- Links a robot's axle to its neighbours by roller chain, so that all wheels of a side turn at one speed.
- Two chains, 06B-1 (pitch 9.525 mm), run side by side with their middles 18 mm apart.
- Axle: 20 mm, with a 6 mm key 32 mm long.
- Room along the axle: 36 mm between a distance ring and an end washer, the chains centred in it.
- Room round the axle: 47 mm radius, chain included.
- Torque: up to 90 N m. It may pass from chain to chain, or all go to this wheel.
- Inside a closed hull, greased by hand. Starts and reverses often.
- 360 a year.

Two single sprockets would each need a key, and torque on its way to another axle would go through both. With both rows on one hub it passes from chain to chain in solid metal, and the key carries only this wheel's share.

Equal speed needs equal tooth counts everywhere, so I choose one large size that fits comfortably. With 25 teeth the tips reach a 40 mm radius and the chain about 42. The pitch radius is 38 mm, so 90 N m pulls 2.4 kN, a little over a quarter of the chain's breaking load.

The blank is turned from C45 with a 34 mm hub, 36 mm long, that fills the space on the axle. Each row is 5.3 mm wide, for a chain 5.72 mm inside. Teeth and keyway are cut afterwards. If one wheel takes everything, the key presses with 9,000 / (26 × 2.5) = 138 MPa, which C45 bears. Eight 13 mm holes through both discs save weight.

The model, in build123d:

```python
"""Sprocket. Both rows are on one hub, so its key carries only its own wheel's torque."""

import math
from build123d import *

LEAD_IN = 0.5  # chamfer on bores and shaft ends
KEY_W = 6
KEY_WAY = 2.8


def both(size, middle=0):
    return (middle - size, middle + size)


def polar(radius, angle):
    return (radius * math.cos(math.radians(angle)), radius * math.sin(math.radians(angle)))


def ring(diameter, count, start=45):
    return [polar(diameter / 2, start + 360 * k / count) for k in range(count)]


AXLE_D = 20
CHAIN_PITCH = 9.525
SPROCKET_TEETH, SPROCKET_W, SPROCKET_FACE, SPROCKET_Y = 25, 36, 5.3, (149, 167)
SPROCKET_HUB = 34
SPROCKET_MIDDLE = sum(SPROCKET_Y) / 2
SPROCKET_HOLES = ring(50, 8, 22.5)
SPROCKET_R = CHAIN_PITCH / 2 / math.sin(math.pi / SPROCKET_TEETH)
TOP = (0, 0, 1)
FRONT = (1, 0, 0)
LEFT = (0, 1, 0)
CUT = Mode.SUBTRACT


def at(face, level, spot=(0, 0)):
    """A place on the face that looks that way, z pointing out; spot: the other two coordinates."""
    origin = list(spot)
    origin.insert([abs(c) for c in face].index(1), level)
    return Location(Plane(tuple(origin), x_dir=LEFT if face[0] else FRONT, z_dir=face))


def on(face, level, spots=((0, 0),)):
    return [at(face, level, spot) for spot in spots]


def outline(corners):
    """A sketch through corners (u, v) or (u, v, radius)."""
    points, turns = [Vector(*c[:2]) for c in corners], []
    for k, (point, corner) in enumerate(zip(points, corners)):
        a, b = (points[k - 1] - point).normalized(), (points[(k + 1) % len(points)] - point).normalized()
        radius, half = corner[2] if len(corner) > 2 else 0, math.radians(a.get_angle(b)) / 2
        leg = radius / math.tan(half)
        crown = point + (a + b).normalized() * (radius / math.sin(half) - radius) if radius else None
        turns.append((point + a * leg, crown, point + b * leg))
    edges = []
    for k, (start, crown, end) in enumerate(turns):
        if (start - turns[k - 1][2]).length > 1e-6:
            edges.append(Edge.make_line(turns[k - 1][2], start))
        if crown is not None:
            edges.append(Edge.make_three_point_arc(start, crown, end))
    return Face(Wire(edges))


def oblong(us, vs, radius=0):
    return [(us[0], vs[0], radius), (us[1], vs[0], radius), (us[1], vs[1], radius), (us[0], vs[1], radius)]


def prism(axis, span, corners, mode=Mode.ADD):
    """Extrudes an outline along "x", "y" or "z" over span."""
    low, high = sorted(span)
    plane, way = {"x": (Plane.YZ.offset(low), FRONT), "y": (Plane.XZ.offset(-low), LEFT), "z": (Plane.XY.offset(low), TOP)}[axis]
    extrude(plane * outline(corners), high - low, dir=way, mode=mode)


def block(xs, ys, zs, mode=Mode.ADD):
    prism("z", zs, oblong(xs, ys), mode)


def spun(places, corners, mode=Mode.ADD):
    """Revolves an outline (radius, height) about each place's z."""
    with BuildPart() as tool:
        revolve(Plane.XZ * outline(corners), Axis.Z)
    with Locations(*places):
        add(tool.part, mode=mode)


def turned(start, *steps, bore=0, lead=LEAD_IN, place=Location()):
    """A body of steps (diameter, end) along z, with a bore or steps of bores, and a lead-in on each outer corner."""
    def stairs(rows):
        return [(d / 2, z) for (d, end), begin in zip(rows, [start] + [r[1] for r in rows]) for z in (begin, end)]
    points = [Vector(*p) for p in stairs(steps) + stairs(bore if isinstance(bore, list) else [(bore, steps[-1][1])])[::-1]]
    corners = []
    for k, point in enumerate(points):
        a, b = points[k - 1] - point, points[(k + 1) % len(points)] - point
        size = min(lead, math.floor(3 * min(a.length, b.length)) / 10)
        broken = point.X > 0 and size > 0 and b.cross(a).Z > 0
        corners += [point + a.normalized() * size, point + b.normalized() * size] if broken else [point]
    spun([place], [(p.X, p.Y) for p in corners])


def drill(places, d, depth):
    spun(places, oblong((0, d / 2), (-depth, 0)), CUT)


def key_way(d, span):
    block((0, d / 2 + KEY_WAY), both(KEY_W / 2), span, CUT)


TWIN_ROWS = [y - SPROCKET_MIDDLE for y in SPROCKET_Y]


def sprocket_blank(rows):
    steps = [step for z in rows for step in zip((SPROCKET_HUB, 80), both(SPROCKET_FACE / 2, z))]
    with BuildPart() as part:
        turned(-SPROCKET_W / 2, *steps, (SPROCKET_HUB, SPROCKET_W / 2), bore=AXLE_D)
    return part.part


rows = TWIN_ROWS

span = both(SPROCKET_W / 2)
with BuildPart() as gap:
    prism("z", span, [(-3.3, -2.7, 3.25), (4, -4.8), (4, 4.8), (-3.3, 2.7, 3.25)])
with BuildPart() as part:
    add(sprocket_blank(rows))
    with PolarLocations(SPROCKET_R, SPROCKET_TEETH):
        add(gap.part, mode=CUT)
    drill(on(TOP, span[1], SPROCKET_HOLES), 13, SPROCKET_W)
    key_way(AXLE_D, span)

result = part.part
```
